At each corner of a spraying drone's frame, two halves close round two box beams and form the fork for a folding arm. This half sits upright at one front corner and turned over at one rear corner.

Datum: frame centre; z = 0 where the halves meet, at the beams' faces.
- Beams: 40 mm wide on x = 240, 30 mm wide on y = 228. M6 bolts at (240; 118, 160, 190, 242) and (135, 175; 228).
- Arm: on the 45° diagonal, axis at z = 21, stop face 444.5 from the centre. Its hinge barrel reaches z = 50.
- Pins: hinge 12 mm at (328.1, 265.9), latch 8 mm at (273.7, 335.9), in line with the other half's.
- Estimated pull at full thrust: hinge 7.5 kN, latch 5 kN. It tends to part the halves behind the hinge.
- Cables run from the beams into the arm's 40 mm port.
- Antenna: two M4 at (198 ± 31, 258). Harness: 38 mm opening at (198, 261).
- Landing leg: at the rear corner, the bolts at (240; 190, 242) also clamp its socket's flange on this half's outer face. The flange reaches 353 from the centre along the diagonal.
- 2,000 a year.

A hollow shape with exact holes, 2,000 times a year, suits die casting in A380 with 1.5° of draft. A 4 mm plate covers the beams. From it a duct with walls of about 4 mm rises to z = 57, carries the cables to the arm and stiffens the fork.

The lug over the barrel is 6.65 mm thick. If it took the whole 7.5 kN, the pin would press on it with about 100 MPa, which the alloy bears.

Behind the hinge, where the halves would part, a 16 mm wide pillar takes a long M6 screw. Two more bolts stand close to the stop face, each in a seat for a hollow dowel that lines up the two lugs. The plate's flank sweeps toward the hinge at R130 and passes just over 1 mm outside the pillar. Some 6 mm further in, it would leave the pillar standing 5 mm proud, with a sharp inner corner on either side where a crack could start. Above the plate, the pillar's side toward the hinge runs into the duct's wall, and the wall into the hinge's lug, with radii of at least 3 mm. On the side toward the frame's centre, the pillar meets the duct's wall in a sharp inner corner, at (268, 242) from z = 16 up; it needs a radius of 2 mm before the die is made. Where the hinge's gap cuts into the plate, at (286, 251), the corner has a radius of about 4 mm.

The pin holes are reamed and the stop face is milled, since casting alone won't place them closely enough. One opening serves the antenna's lead in front and the harness behind.

The model, in build123d:

```python
"""Node lid right."""

import math
from collections import namedtuple
from functools import cache
from build123d import *

FOLD_R = 445                # centre to the face of the fold
ARM_RISE = 51               # front arms lie this far above the middle of the beams' height, rear arms below, so that they fold past each other
DRAFT = 1.5
CLEAR = {3: 3.4, 4: 4.5, 5: 5.5, 6: 6.6, 8: 9}
PITCH = {3: 0.5, 4: 0.7, 5: 0.8, 6: 1, 8: 1.25, 12: 1}
BEAM_H = 60
SIDE_X = 240
CROSS_Y = 228
NODE_WALL = 4
CLIP_BOLTS, SOCKET_BOLTS, CROSS_BOLTS = (118, 160), (190, 242), (135, 175)
NODE_BOLTS = [(SIDE_X, y) for y in CLIP_BOLTS + SOCKET_BOLTS] + [(x, CROSS_Y) for x in CROSS_BOLTS]
FORK_BOLT, FORK_EAR = (-60, 60), 7        # measured from the fold's face
TIE_BOLTS, TIE_BOSS = [(-7.5, -19.5), (-7.5, 28)], 11          # hold tray and lid together at the fold's face
HEEL_SCREW, HEEL_W, HEEL_THREAD = (-82, -29), 16, 15          # in a pillar behind the hinge, whose pull lifts the lid there
FLANK_R = 130           # the node's flank sweeps from the side beam toward the hinge, and passes outside the heel's pillar
DOWEL_D, DOWEL_SEAT, DOWEL_FIT = 8, 6, 0.03          # hollow dowels round the tie bolts keep the fork's two lugs in line: tight in the tray, sliding in the lid
FACE_STOCK = 2
ANTENNA_AT = (198, 258)
ANTENNA_EAR = 31
HARNESS_AT, HARNESS_HOLE = (198, 261), 38           # the harness enters the frame under the rear nodes, so that the cross beams' flanges stay whole
HINGE_AT = (-25, -44)
HINGE_D = 12
FORK_GAP, FORK_TOP, FORK_CHEEK = 29.35, 36, 34          # half heights; the wall beside the lever
SHIM_T = 0.5            # self-adhesive, picked from 0.3, 0.4, 0.5, 0.6 and 0.8 so that the lever draws the faces tight, and changed as they wear
LEVER_AT = (-14, 44)
LATCH_D = 8
PORT_D = 40
ADD = Mode.ADD
CUT = Mode.SUBTRACT
ASIDE = Mode.PRIVATE
UP = (0, 0, 1)
DOWN = (0, 0, -1)
SIDES = (1, -1)
Bore = namedtuple("Bore", "at along d depth tap reamed sink blind", defaults=(0, False, 0, False))
Form = namedtuple("Form", "skin room")      # a moulded or cast piece: its outer body, and the hollows opened from behind


def tan(degrees):
    return math.tan(math.radians(degrees))


def spot(u, v, w, axis):
    """A point of a profile that lies across the axis at w: (x, y) across z, (x, z) across y, (y, z) across x."""
    return Vector({"z": (u, v, w), "y": (u, w, v), "x": (w, u, v)}[axis])


def rectangle(u0, u1, v0, v1, r=0):
    return [(u0, v0, r), (u1, v0, r), (u1, v1, r), (u0, v1, r)]


def legs(points):
    """Each corner of a closed profile: its place, its radius, and the directions to its neighbours."""
    flat = [Vector(p[0], p[1]) for p in points]
    return [(b, p[2] if len(p) > 2 else 0, (a - b).normalized(), (c - b).normalized()) for p, a, b, c in zip(points, flat[-1:] + flat, flat, flat[1:] + flat)]


def corner_runs(points, w, axis):
    """Each corner as one point, or as the start, middle and end of its arc."""
    runs = []
    for b, r, back, on in legs(points):
        half = math.radians(back.get_angle(on)) / 2
        arc = [b + back * (r / math.tan(half)), b + (back + on).normalized() * (r / math.sin(half) - r), b + on * (r / math.tan(half))] if r else [b]
        runs.append([spot(p.X, p.Y, w, axis) for p in arc])
    return runs


def outline(points, w=0, axis="z"):
    """The sketch of a closed profile of corners (u, v) or (u, v, radius)."""
    runs, edges = corner_runs(points, w, axis), []
    for run, following in zip(runs, runs[1:] + runs):
        edges += [Edge.make_three_point_arc(*run)] if len(run) == 3 else []
        edges += [Edge.make_line(run[-1], following[0])] if (run[-1] - following[0]).length > 1e-6 else []
    return Face(Wire(edges))


def inset(points, by):
    """The profile moved inward."""
    turn = math.copysign(1, sum(a[0] * b[1] - a[1] * b[0] for a, b in zip(points, points[1:] + points)))
    moved = []
    for b, r, back, on in legs(points):
        convex = math.copysign(1, on.cross(back).Z * turn)
        p = b + (back + on).normalized() * (convex * by / math.sin(math.radians(back.get_angle(on)) / 2))
        moved.append((p.X, p.Y, max(r - convex * by, 0.25) if r else 0))
    return moved


def tapered(points, levels, axis="z"):
    """A solid through levels (w, inset) of one profile: its sides are planes, and its rounded corners cones."""
    most = max(by for _, by in levels)
    points = [(p[0], p[1], max(p[2], most + 0.3) if len(p) > 2 and p[2] else 0) for p in points]
    rings = [corner_runs(inset(points, by), w, axis) for w, by in levels]
    faces = [outline(inset(points, by), w, axis) for w, by in (levels[0], levels[-1])]
    for near, far in zip(rings, rings[1:]):
        for a, b, c, d in zip(near, far, near[1:] + near, far[1:] + far):
            faces.append(Face(Wire.make_polygon([a[-1], c[0], d[0], b[-1]])))
            if len(a) == 3:
                centre = Edge.make_three_point_arc(*a).arc_center
                faces.append(Face.revolve(Edge.make_line(a[0], b[0]), (a[0] - centre).get_angle(a[2] - centre), Axis(centre, (a[0] - centre).cross(a[1] - centre))))
    return Solid(Shell(faces))


def placed(shape, mode):
    """Adds a finished shape to the piece that is being built, or cuts it away."""
    if mode != ASIDE:
        add(shape, mode=mode)
    return shape


def prism(points, w0, w1, axis="z", draft=0, mode=ADD):
    """Extrudes a profile from w0 to w1; with draft it narrows toward w1."""
    face, way = outline(points, w0, axis), spot(0, 0, w1 - w0, axis)
    if not draft:
        return extrude(face, way.length, dir=way, mode=mode)
    return placed(tapered(points, [(w0, 0), (w1, way.length * tan(draft))], axis), mode)


def spun(points, at=(0, 0, 0), along=UP, mode=ADD):
    """Revolves a profile (radius, height) about an axis."""
    return revolve(Plane(at, z_dir=along) * outline(points, axis="y"), Axis(at, along), mode=mode)


def rod(d, at, along, length, draft=0, mode=ADD):
    """A round boss or hole; with draft it narrows along its way."""
    return spun([(0, 0), (d / 2, 0), (d / 2 - length * tan(draft), length), (0, length)], at, along, mode)


def clearance(size, at, along, depth):
    return Bore(at, along, CLEAR[size], depth)


def tapped(size, at, along, thread):
    return Bore(at, along, round(size - PITCH[size], 1), thread + 2 * PITCH[size], (size, thread))


def reamed(d, at, along, depth, lead_in=0, blind=False):
    return Bore(at, along, d, depth, reamed=True, sink=lead_in and d + 2 * lead_in, blind=blind)


def drill(bores):
    """Cuts drilled, tapped, reamed and countersunk holes."""
    tools = []
    for b in bores:
        r = b.d / 2
        wall = [(b.tap[0] / 2, 0), (b.tap[0] / 2, b.tap[1]), (r, b.tap[1])] if b.tap else [(b.sink / 2, 0), (r, b.sink / 2 - r)] if b.sink else [(r, 0)]
        tools.append(spun([(0, 0), *wall, (r, b.depth), (0, b.depth + r * tan(31))], b.at, b.along, ASIDE))
    add(tools, mode=CUT)


def finished(form, bores=(), cuts=()):
    """A moulding or casting after its machining."""
    with BuildPart() as p:
        add(form.skin)
        for hollows in filter(None, (form.room, cuts)):
            add(hollows, mode=CUT)
        if bores:
            drill(bores)
    return p.part


def handed(shape, hand, plane=Plane.XZ):
    return shape if hand > 0 else shape.mirror(plane)


def mirrored(form, plane=Plane.XZ):
    return Form(form.skin.mirror(plane), [r.mirror(plane) for r in form.room])


NODE_AXIS = ARM_RISE - BEAM_H / 2           # the arm's axis above the node's split


def on_diagonal(points):
    """From the fold's own x and y to the frame's corner."""
    return [((FOLD_R + x - y) / math.sqrt(2), (FOLD_R + x + y) / math.sqrt(2), *r) for x, y, *r in points]


NODE_PLAN = [(214, 100), (266, 100), (266, 217, FLANK_R), *on_diagonal([(FACE_STOCK, -34.6), (FACE_STOCK, 34), (-30, 34), (-30, 54)]),
             (222, 286, 6), (178, 286, 12), (152, 262, 12), (152, 249), (120, 249), (120, 207), (196, 207, 6), (214, 189, 6)]
FORK_PLAN = on_diagonal([(-85, -25, 6), (-64, -25), (-42, -61, 15), (-5, -61, 16), (-5, -36), (FACE_STOCK, -24), (FACE_STOCK, 34), (-4, 40), (-4, 54, 9), (-34, 54, 9), (-85, 36, 6)])
FORK_WINDOWS = [on_diagonal([(-65, -25, 4), (8, -25), (8, -70), (-65, -70)]), on_diagonal(rectangle(-30, 8, FORK_CHEEK, 62))]
FOLD_FACE = on_diagonal(rectangle(-SHIM_T, 10, -40, 45))
NODE_PORT = (-14, 22.5)         # the cables' way through the fold's face


def fork_ear(way):
    x, y = FORK_BOLT
    prism(on_diagonal([(x - 9, y - 18), (x - 9, y + 8, 7), (x + 9, y + 8, 7), (x + 9, y - 18)]), 0, way, draft=DRAFT)


def heel_pillar(way):
    """Its foot lies along the duct's wall and runs into the hinge's lug, with a radius at each inner corner."""
    (x, y), half = HEEL_SCREW, HEEL_W / 2
    foot = [(x + half, -25.5, 3), (-64.6, -25.5, 3), (-48, -43), (-48, y + 11)]
    prism(on_diagonal([(x - half, y + 11), (x - half, y - half, 7.5), (x + half, y - half, 7.5), *foot]), 0, way, draft=DRAFT)


def tie_bosses(way, height):
    for x, y in on_diagonal(TIE_BOLTS):
        rod(TIE_BOSS, (x, y, 0), (0, 0, way), height, -0.7, CUT)


def tie_cores(points, start, way, length, mode=ASIDE):
    return [rod(CLEAR[6] - 0.6, (x, y, start), way, length, 0.7, mode) for x, y in on_diagonal(points)]


@cache
def node_lid_form(hand):
    if hand < 0:
        return mirrored(node_lid_form(1), Plane.YZ)
    top, lug = NODE_AXIS + FORK_TOP, NODE_AXIS + FORK_GAP
    with BuildPart() as skin:
        add(tapered(FORK_PLAN, [(0, 0), (top - 2, (top - 2) * tan(DRAFT)), (top, top * tan(DRAFT) + 2)]))
        prism(NODE_PLAN, 0, NODE_WALL, draft=DRAFT)
        fork_ear(NODE_WALL)
        heel_pillar(top)
        tie_cores([*TIE_BOLTS, HEEL_SCREW], top, DOWN, top / 2, CUT)
        ramp = prism([(FOLD_R - 90, 0), (FOLD_R - 81, 0), (FOLD_R - 81, 26), (FOLD_R - 90, NODE_WALL)], -50, 50, "y", mode=ASIDE).rotate(Axis.Z, 45)
        add(ramp & prism(on_diagonal(rectangle(-95, -78, -24.5, -8)), 0, 40, draft=DRAFT, mode=ASIDE))        # leads the hinge's load back into the lid
    with BuildPart() as duct:
        prism(on_diagonal([(-81, -21, 4), (-4, -21, 4), (-4, 30, 4), (-34, 30, 3), (-34, 49.5, 4), (-81, 33, 4)]), 0, top - NODE_WALL, draft=DRAFT)
        prism(on_diagonal(rectangle(-12, 8, *NODE_PORT)), 0, NODE_AXIS + PORT_D / 2, draft=DRAFT)
        tie_bosses(1, top)
    hole = rod(HARNESS_HOLE, (*HARNESS_AT, 0), UP, NODE_WALL, 3, ASIDE)
    windows = [prism(w, 0, lug, draft=DRAFT, mode=ASIDE) for w in FORK_WINDOWS]
    return Form(skin.part, [duct.part, hole, *windows, *tie_cores([*TIE_BOLTS, HEEL_SCREW], 0, UP, top / 2)])


def node_bores(hand, lid):
    """Drilled from the outside, down into the lid and up into the tray; the same jig reams the dowels' seats from the split."""
    way, lug = (DOWN, NODE_AXIS + FORK_TOP) if lid else (UP, NODE_AXIS - FORK_TOP)
    hinge, lever, ear, heel = ((hand * x, y) for x, y in on_diagonal([HINGE_AT, LEVER_AT, FORK_BOLT, HEEL_SCREW]))
    bores = [clearance(6, (hand * x, y, NODE_WALL if lid else -BEAM_H - NODE_WALL), way, NODE_WALL) for x, y in NODE_BOLTS]
    bores += [clearance(6, (*ear, NODE_WALL if lid else -FORK_EAR), way, FORK_EAR), clearance(6, (*heel, lug), way, lug) if lid else tapped(6, (*heel, 0), DOWN, HEEL_THREAD)]
    bores += [clearance(6, (hand * x, y, lug), way, abs(lug)) for x, y in on_diagonal(TIE_BOLTS)]
    bores += [reamed(DOWEL_D + (DOWEL_FIT if lid else -DOWEL_FIT), (hand * x, y, 0), UP if lid else DOWN, DOWEL_SEAT, blind=True) for x, y in on_diagonal(TIE_BOLTS)]
    bores += [reamed(d, (x, y, lug), way, 8, 0.5) for d, (x, y) in ((HINGE_D, hinge), (LATCH_D, lever))]
    return bores + [tapped(4, (hand * (ANTENNA_AT[0] + s * ANTENNA_EAR), ANTENNA_AT[1], NODE_WALL), DOWN, 6) for s in SIDES if lid]


form = node_lid_form
hand = 1
lid = True

face = handed(prism(FOLD_FACE, -20, 60, mode=ASIDE), hand, Plane.YZ)        # the open stop, milled flat

result = finished(form(hand), node_bores(hand, lid), [face])
```
